A robot's round lower leg hangs from this block, which closes the end of a folded knee housing. With the origin on the block's underside, below the knee axis, the housing's inner faces lie at y = ±31 and x = 25, with 3 mm bend radii between; it is open at x = −22, and a motor sits 12 mm up. M4 screws enter through the y = 31 face at x = ±16 and through the x = 25 face at y = 9 and −21, all 6 mm up. The leg has a 40 mm shoulder, a spigot 19.95 across and 2 high, and an M10 thread on its axis at x = −2. A passing arm sweeps off 9 mm each way at the corner x = −22, y = −31. An emergency stop may bend the joint with an estimated 70 N m; six a year.

The block has to take threads in two sides and a large countersink from above, so it is milled from 6061-T6. At 11 mm thick it stays 1 mm under the motor.

One M10 countersunk screw pulls the leg's shoulder against the underside. Tipping over the shoulder's rim, 70 N m asks 70 / 0.0195 = 3.6 kN, well within what an M10 screw clamps. A recess 20 across and 2.5 deep centres the spigot, and its extra 0.5 mm of depth lets the shoulder seat first.

The side threads are blind, 10.5 mm deep. If the two screws in the y face took all the bending, each would see 70 / 0.032 = 2.2 kN in shear; the other two share it.

The block touches the two faces that are screwed and stays 1 mm clear of the third, so a housing folded slightly narrow still fits. Chamfers of 3.5 mm face the bends, and a cut across the last corner clears the arm. Between the two screwed faces, the edges of a 2.5 mm chamfer would foul the 3 mm bend by 0.04 mm and keep the block from seating on both; at 3.5 mm they lie on the flat, 0.5 mm short of the bend.

CAD program (FreeCAD, mm):

```python
"""Knee floor. Its underside is z = 0, and the knee's axis lies over x = 0."""

import FreeCAD as App
import Part
from FreeCAD import Vector
from math import radians, tan

PITCH = {3: 0.5, 4: 0.7, 5: 0.8, 6: 1.0, 8: 1.25, 10: 1.5}
CLEAR = {3: 3.4, 4: 4.5, 5: 5.5, 6: 6.6, 8: 9, 10: 11}
SINK = {4: 9.0, 6: 13.5, 10: 22.4}
DRILL_POINT = 118
MEDIUM = dict(length=76, width=44, ear=12, across=32)
near, far = MEDIUM["width"] / 2, MEDIUM["width"] / 2 - MEDIUM["length"]  # the case's ends
holes = [(x, y) for x in (near + MEDIUM["ear"] - 6, far - MEDIUM["ear"] + 6) for y in (MEDIUM["across"] / 2, -MEDIUM["across"] / 2)]
SHEET = 3  # and bend radius
CHANNEL_W = 68
WEB_Y, EDGE_Y = 28, -22  # medium servo: outside of the web, free edge
CHANNEL_END = far - MEDIUM["ear"]
INSIDE_Y, INSIDE_W = WEB_Y - SHEET, CHANNEL_W - 2 * SHEET
FOLD_PLAY = 1  # the floor is screwed to two of the housing's inner faces, and stays this far from the third
BLOCK_CHAMFER = 3.5  # larger than the bend radius, so that its edges lie on the flat
FLOOR_T, FLOOR_CLIP = 11, 10
FLOOR_WEB_HOLES = [9, -21]  # y
FLOOR_SCREW_Z = holes[-1][0]
TO_SIDE = App.Rotation(Vector(0, 0, 1), Vector(0, 1, 0))
TO_WEB = App.Rotation(Vector(0, 0, 1), Vector(1, 0, 0))
FLOOR_HOLES = [App.Placement(Vector(y, INSIDE_W / 2, x - CHANNEL_END), TO_SIDE) for x, y in holes[2:]]
FLOOR_HOLES += [App.Placement(Vector(INSIDE_Y, y, FLOOR_SCREW_Z - CHANNEL_END), TO_WEB) for y in FLOOR_WEB_HOLES]
M4_THREAD = 10.5
TIBIA_TOP_D = 40
TIBIA_X = EDGE_Y + TIBIA_TOP_D / 2  # flush with the housing's open side
SPIGOT_D = 20
RECESS = 2.5
LEAD_IN = 0.5


def drilled_depth(m, thread):
    """The tap drill's full diameter runs two pitches past the thread."""
    return thread + 2 * PITCH[m]


def tapped(m, thread):
    """The room of a blind tapped hole that goes down from z = 0."""
    core, depth = (m - PITCH[m]) / 2, drilled_depth(m, thread)
    point = core / tan(radians(DRILL_POINT / 2))
    room = Part.makeCylinder(m / 2, thread, Vector(0, 0, -thread))
    room = room.fuse(Part.makeCylinder(core, depth, Vector(0, 0, -depth)))
    room = room.fuse(Part.makeCone(0, core, point, Vector(0, 0, -depth - point)))
    return room.removeSplitter()


def knee_floor_outline():
    w, free, c = INSIDE_W / 2, FOLD_PLAY - INSIDE_W / 2, BLOCK_CHAMFER
    points = [(EDGE_Y, w), (EDGE_Y, FLOOR_CLIP - w), (EDGE_Y + FLOOR_CLIP, free), (INSIDE_Y - c, free), (INSIDE_Y, free + c), (INSIDE_Y, w - c), (INSIDE_Y - c, w)]
    return Part.Face(Part.makePolygon([Vector(x, y, 0) for x, y in points + points[:1]]))


blind = tapped(4, M4_THREAD)
floor = knee_floor_outline().extrude(Vector(0, 0, FLOOR_T))

# 90 degree countersink: as deep as it is wide on each side
clear_r, sink_r = CLEAR[10] / 2, SINK[10] / 2
sink_depth = sink_r - clear_r
floor = floor.cut(Part.makeCylinder(clear_r, FLOOR_T, Vector(TIBIA_X, 0, 0)))
floor = floor.cut(Part.makeCone(clear_r, sink_r, sink_depth, Vector(TIBIA_X, 0, FLOOR_T - sink_depth)))

floor = floor.cut(Part.makeCylinder(SPIGOT_D / 2, RECESS, Vector(TIBIA_X, 0, 0)))
floor = floor.cut(Part.makeCone(SPIGOT_D / 2 + LEAD_IN, SPIGOT_D / 2, LEAD_IN, Vector(TIBIA_X, 0, 0)))

for place in FLOOR_HOLES:
    floor = floor.cut(blind.transformed(place.toMatrix()))

result = floor.removeSplitter()
Part.show(result)
```
